- Turns with a robot's base axis, and strikes a fixed stop at each end of travel. It also sets the angle between the two plates that it joins.
- Datum: the joint face between the plates, 165 mm out from the axis; heights in mm.
- Lower plate: 18 thick, reamed hole Ø24, with a recess Ø30.5 × 4.2 in its top face.
- Upper plate: blind hole Ø24.1, 19 deep.
- Fixed stop: a level Ø24 bar with its axis at −38. Below the lower plate there is free room to −90.
- Load: 11.6 kN sideways at −38, often. In a crash about 21 kN, when the stop should bend and this part stay straight.
- No access once the plates are closed.
- 200 needed a year.

The load acts 20 mm below the plate that holds the pin. At Ø23.92 the crash force gives 21,000 × 20 / 1,344 = 313 MPa. Heat-treated 42CrMo4 stays well below yield there, so the stop bends first.

Nobody can reach a screw here later, so the pin has none. A Ø30 collar, 4 mm thick, lies in the recess with 0.2 mm of play and is shut in when the plates meet.

The same diameter runs on both sides of the collar. Above, 18 mm stand in the upper plate's hole and clock it, with 0.18 mm of clearance. Below, the pin reaches −49, which is 11 mm past the stop's centre line, so contact is never on its chamfered end. All of it is turned from one bar.

The model, in build123d:

```python
"""Stop pin."""

import math
from build123d import *

def outline(points, on=Plane.XY):
    """A face through corners (x, y) or (x, y, radius)."""
    with BuildSketch() as sketch:
        Polygon(*[p[:2] for p in points], align=None)
        for p in points:
            if len(p) > 2:
                fillet(sketch.vertices().sort_by_distance((p[0], p[1], 0))[0], p[2])
    face = sketch.face()
    return on.location * (face if face.normal_at().Z > 0 else -face)


def chamfered(profile):
    """Corners (d, z) or (d, z, chamfer) of a turned section, with each chamfer drawn out as two corners."""
    out = []
    for k, (d, z, *size) in enumerate(profile):
        for other in (profile[k - 1], profile[(k + 1) % len(profile)]) if size else ():
            step = size[0] / math.hypot((other[0] - d) / 2, other[1] - z)
            out.append((d + (other[0] - d) * step, z + (other[1] - z) * step))
        out += [] if size else [(d, z)]
    return out


def half_section(profile):
    """The sketch of a turned piece, from corners (diameter, z)."""
    return outline([(d / 2, z) for d, z in chamfered(profile)], Plane.XZ)


PLAY = 0.04
STOP_D = 24
STOP_PIN = [(0, -49), (STOP_D - 2 * PLAY, -49, 1), (STOP_D - 2 * PLAY, -4.2), (STOP_D + 6, -4.2), (STOP_D + 6, -0.2), (STOP_D - 2 * PLAY, -0.2), (STOP_D - 2 * PLAY, 18, 1), (0, 18)]

with BuildPart() as pin:
    revolve(half_section(STOP_PIN))

result = pin.part
```
